A helicopter's battery tray, 1.5 mm thick, is locked by a bought spring plunger, and this part holds the plunger under the tray; we need 20 a year. Taking the part's top face and the centre of the frame bar above as datum, the plunger stands upright 4.3 mm ahead of centre, has an M8 x 1 thread 15 mm long and a hexagon 10 mm across flats below it, and may reach 1 mm into the tray's hole. Two M3 x 8 screws, whose heads also serve as the tray's end stops, come down through the tray 3.75 mm behind centre and 9 mm to each side, and in a 2 g jolt the batteries push the plunger's pin sideways with 80 N, about 3 mm above the top face.

The plunger needs a long, stiff thread, and the two screws fix where the part must reach. I mill it from 6061 and anodise it black. A height of 14 mm uses nearly all of the 15 mm thread and leaves 1 mm to stand in the tray's hole.

In plan it is 26 mm wide at the screws and narrows to 10 mm ahead of the plunger, because nothing is fixed there. At least 3.5 mm of metal remains around the M8 thread. The M3 threads are 8 mm deep; the screws use 6.5 mm of that after passing the tray. The push makes a moment of only 80 N x 3 mm = 0.24 N m at the top face, which the broad seat against the tray takes easily. The corners are rounded, since hands reach for the knob just below.

The model, in FreeCAD:

```python
"""Latch block."""

import math
import FreeCAD as App
import Part
from FreeCAD import Vector

PITCH = {3: 0.5, 4: 0.7, 5: 0.8, 6: 1.0}
POST_THREAD = 8
BAR_WINDOW = (21, 6.5)
TRAY_SLIDE = 7.5
LATCH_D = 8
LATCH_PIN = 4
LATCH_BLOCK_H = 14
LATCH_PLAY = 0.2
Z = Vector(0, 0, 1)
SIDES = (1, -1)


def outline(corners, z):
    """A face at height z through corners (x, y, radius)."""
    points = [Vector(c[0], c[1], z) for c in corners]
    runs = []
    for k, (corner, p) in enumerate(zip(corners, points)):
        a = (points[k - 1] - p).normalize()
        b = (points[(k + 1) % len(points)] - p).normalize()
        half = a.getAngle(b) / 2
        reach = corner[2] / math.tan(half)
        middle = (a + b).normalize() * (corner[2] * (1 / math.sin(half) - 1))
        runs.append([p + a * reach, p + middle, p + b * reach])
    edges = []
    for run, following in zip(runs, runs[1:] + runs[:1]):
        edges.append(Part.Arc(*run).toShape())
        edges.append(Part.LineSegment(run[-1], following[0]).toShape())
    return Part.Face(Part.Wire(edges))


def mirrored(corners):
    """A symmetric outline from its right half."""
    return corners + [(-c[0], *c[1:]) for c in reversed(corners)]


def holes(shape, d, depth, *spots):
    """Drills down from the spots."""
    for spot in spots:
        shape = shape.cut(Part.makeCylinder(d / 2, depth, spot, -Z))
    return shape


def tapped(shape, m, depth, *spots):
    """Blind threads, drilled three pitches deeper."""
    shape = holes(shape, m, depth, *spots)
    return holes(shape, m - PITCH[m], depth + 3 * PITCH[m], *spots)


HEAD_R = 2.75  # the latch block's screw heads stand in the front bar's window, and are the tray's stops
LATCH_Y = LATCH_PIN / 2 + LATCH_PLAY - BAR_WINDOW[1]
LATCH_SCREWS = [(side * 9, TRAY_SLIDE + HEAD_R - BAR_WINDOW[1]) for side in SIDES]

x, y = LATCH_SCREWS[0]
profile = outline(mirrored([(x + 4, y + 4, 3), (x + 4, y - 4, 3), (5, LATCH_Y - 7.5, 4)]), -LATCH_BLOCK_H)
block = profile.extrude(Z * LATCH_BLOCK_H)
block = holes(block, LATCH_D, LATCH_BLOCK_H, Vector(0, LATCH_Y, 0))
block = tapped(block, 3, POST_THREAD, *[Vector(x, y, 0) for x, y in LATCH_SCREWS])

result = block
Part.show(result)
```
